A vane actuator at 210 bar rolls a subsea arm's forearm, and this piece closes its rear end, guides its shaft and takes its end thrust; ten are needed a year. Along the shaft, the housing's mouth is at z −5, with an 88 mm bore, a 135 mm outside, a flat 63 mm from the axis and eight M8 threads evenly spaced on a radius of 54 mm, with the flat midway between two of them; the oil chamber begins at z 47, and the 50 mm shaft has a 68 mm collar that starts at 47.12. It must hold a bush 55 × 30 that takes up to 65 kN sideways, a thrust ring 60 across and 6.55 long that stops 0.07 short of the collar, a seal of 60 to 68 mm round that ring, a shaft seal, and behind them a position sensor 70 across and 7.5 thick.

Everything here shares one axis, so the cover is turned from 6061, with spigot, seal grooves and bush seat in one chucking.

A spigot of 87.95 mm runs from the mouth to the chamber at z 47. That puts the bush close to the vane, whose side load it takes: 65,000 / (50 × 30) = 43 MPa. The thrust ring's seat is at z 40.5, held to 0.03, as it sets the end play. Round the ring a closed groove 4.5 deep holds the collar's seal.

The flange is 15 thick. Once oil has leaked in as far as the shaft seal, it pushes on the ring between 88 and 50 mm with 86 kN, or 10.8 kN on each of eight M8 screws: 295 MPa. Their heads are sunk, and an 8 mm recess in the back takes the sensor. The flange carries the housing's flat on.

The spigot's O-ring sees full pressure across 0.05 mm of clearance. Plain NBR of 70 Shore wants backing above some 100 bar, and this ring holds 210, so alone in a groove of 4.2 mm it would be squeezed into the gap and cut. The groove is therefore 5.6 mm wide, from z 43.1 down to 37.5, and also takes a PTFE back-up ring 83 × 88 × 1.4 on the flange's side of the O-ring, away from the oil. A scarf cut lets that ring open over the spigot's end.

The part in build123d (millimetres):

```python
"""Roll cover."""

import math
from build123d import *

CLEAR = {3: 3.4, 4: 4.5, 5: 5.5, 6: 6.6, 8: 9, 10: 11, 12: 13.5}  # ISO 273 medium
HEAD = {3: 5.5, 4: 7, 5: 8.5, 6: 10, 8: 13, 10: 16, 12: 18}  # ISO 4762
SLIP = 0.05  # clearance of a spigot, taken off its diameter
GLAND_DEPTH = 2.5
GLAND_WIDTH = 4.2
BACKUP_T = 1.4  # a scarf-cut PTFE back-up ring shuts the gap on the O-ring's flange side
FINE_DEPTH = 2
FINE_WIDTH = 3.4
NZ = (0, 0, -1)
ROLL_D, ROLL_BORE, ROLL_Z, ROLL_COVER_T, ROLL_FLAT = 135, 88, (-5, 175), 15, 63
VANE_Z = (47, 119)
COLLAR_D = 68
ROLL_SHAFT = 50
ROLL_BUSH = 55
ROLL_BUSH_L = 30
ROLL_SCREW_R = 54
ROLL_COVER_RING = 41
ROLL_RINGS = (4, 162)
THRUST_RING = (50.4, 60, 6.55)
THRUST_SEAT = 6.5
COLLAR_GROOVE = 4.5
ROLL_BUSH_Z = (VANE_Z[0] - THRUST_SEAT - ROLL_BUSH_L, VANE_Z[1] + THRUST_SEAT)  # close to the vane, whose side load they take


def polar(r, angle):
    return r * math.cos(math.radians(angle)), r * math.sin(math.radians(angle))


def at(point, out, x=None):
    """A place on a face: its z points out of the work."""
    return Plane(origin=point, x_dir=x, z_dir=out).location


def outline(*corners):
    """A sketch through corners (u, v); a third number rounds that corner, or chamfers it if it is negative."""
    with BuildSketch(mode=Mode.PRIVATE) as s:
        Polygon(*[c[:2] for c in corners], align=None)
        for u, v, size in (c for c in corners if len(c) == 3):
            corner = s.vertices().sort_by_distance((u, v, 0))[0]
            fillet(corner, size) if size > 0 else chamfer(corner, -size)
    return s.sketch


def oblong(u0, u1, v0, v1, r=0):
    return outline(*[(u, v, r) if r else (u, v) for u, v in ((u0, v0), (u1, v0), (u1, v1), (u0, v1))])


def slab(sketch, plane, start, end, mode=Mode.ADD):
    """Extrudes a sketch that lies on a plane from start to end along the plane's normal."""
    extrude(plane.offset(start) * sketch, end - start, dir=plane.z_dir, mode=mode)


def turned(*profile, mode=Mode.ADD):
    """Revolves a half section of (diameter, z) about z; a third number as in outline."""
    revolve(Plane.XZ * outline(*[(p[0] / 2, *p[1:]) for p in profile]), Axis.Z, mode=mode)


def drilled(places, d, depth, above=0):
    with Locations(*[p * Pos(0, 0, above) for p in places]):
        Cylinder(d / 2, depth + above, align=(Align.CENTER, Align.CENTER, Align.MAX), mode=Mode.SUBTRACT)


def counterbored(seats, d, depth, above, head=None):
    """For ISO 4762: the head, or its washer, bears on the seat."""
    drilled(seats, CLEAR[d], depth)
    drilled(seats, (head or HEAD[d]) + 2, 0, above)


def groove(d, z, way, depth=GLAND_DEPTH, width=GLAND_WIDTH):
    """Profile corners of an O-ring groove centred on z, for a profile that runs along way; a negative depth lies in a bore."""
    return [(d, z - way * width / 2), (d - 2 * depth, z - way * width / 2), (d - 2 * depth, z + way * width / 2), (d, z + way * width / 2)]


CUT = Mode.SUBTRACT
ROLL_COVER_SEATS = [at((*polar(ROLL_SCREW_R, a), ROLL_Z[0] - ROLL_COVER_T + 8.5), NZ) for a in (22.5 + 45 * k for k in range(8))]


def chamber_end(z, way):
    """Profile corners from the bush's seat outward, past the thrust ring's seat and the collar seal's groove, to the chamber's end at z."""
    seat, floor = z + way * THRUST_SEAT, z + way * COLLAR_GROOVE
    return [(ROLL_BUSH, seat, -0.3), (THRUST_RING[1], seat), (THRUST_RING[1], floor, -0.3), (COLLAR_D, floor), (COLLAR_D, z)]


back, spigot, land, bush = ROLL_Z[0] - ROLL_COVER_T, ROLL_BORE - SLIP, ROLL_SHAFT + 0.2, ROLL_BUSH_Z[0]
with BuildPart() as p:
    turned((70, back, -0.5), (ROLL_D, back, 5), (ROLL_D, ROLL_Z[0], -0.5), (spigot, ROLL_Z[0]), *groove(spigot, ROLL_COVER_RING - BACKUP_T / 2, 1, width=GLAND_WIDTH + BACKUP_T), (spigot, VANE_Z[0], -0.5), *chamber_end(VANE_Z[0], -1)[::-1],
           (ROLL_BUSH, bush), (land, bush), *groove(land, ROLL_RINGS[0], -1, 0.1 - FINE_DEPTH, FINE_WIDTH), (land, back + 8, -0.5), (70, back + 8))
    slab(oblong(ROLL_FLAT, ROLL_D, -ROLL_D, ROLL_D), Plane.XY, back, ROLL_Z[0], CUT)
    counterbored(ROLL_COVER_SEATS, 8, ROLL_COVER_T, 8.5)

result = p.part
```
